A valve block of 2.2 kg, 100 mm wide and 70 mm high, has to stand above the front of a wrist carrier, twelve times a year, and it is held by two M8 screws from behind, 60 mm apart on its middle line. The only place to fix its support is the front edge of the carrier's side plate, 15 mm thick; measured from the inner top corner of that edge, the block's centre lies 6 mm outward and 77 mm up. The open front inward of the plate must stay free so that an actuator can come out, and a snagged hose may pull on the block with 300 N.

Block and plate edge face the same way, so a flat plate laid against the edge reaches both, with no bend. I cut it from 8 mm S355 by laser and weld it on.

The head is 110 x 70 mm and backs the whole block, with two 9 mm holes for the screws. Below it, the plate narrows to a 61 mm neck that lies wholly outward of the side plate's inner face, so the actuator's way out stays open. The neck runs down about 70 mm along the edge, which gives the weld its length.

A 300 N pull at the block's centre, 77 mm above the edge's top, makes 23 N m. The neck is 61 x 8 mm there, but only the 15 mm that lie on the edge are held. If they alone take it, that is 144 MPa, well under the 355 MPa at which S355 yields. The free corners are rounded to 8 mm, since hands work close to them.

CAD program (CadQuery, mm):

```python
"""Valve post. x is measured from the arm's middle plane, with -x outward, and y from the floor up.
The inner top corner of the side plate's edge lies at (-104, 1634.6); the post's back, on z = 0, lies against that edge."""

import cadquery as cq

CLEAR = {3: 3.4, 4: 4.5, 5: 5.5, 6: 6.6, 8: 9, 10: 11, 12: 13.5, 16: 17.5}
FOREARM_SIDE_T = 8
CARRIER_X = 104
VALVE_SCREWS = (-30, 30)
POST_AT = (-110, 1712)  # the valve block's centre

x, z = POST_AT
plate = (
    cq.Workplane("XY")
    .polyline([
        (x - 55, z + 35),
        (x - 55, z - 125),
        (-CARRIER_X, z - 150),
        (-CARRIER_X, z - 50),
        (x + 55, z - 35),
        (x + 55, z + 35),
    ])
    .close()
    .extrude(FOREARM_SIDE_T)
    .edges("|Z")
    .edges("not <Y")  # the lowest corner stays sharp
    .fillet(8)
    .faces(">Z")
    .workplane(origin=(0, 0, 0))
    .pushPoints([(x + dx, z) for dx in VALVE_SCREWS])
    .hole(CLEAR[8])
)

result = plate
```
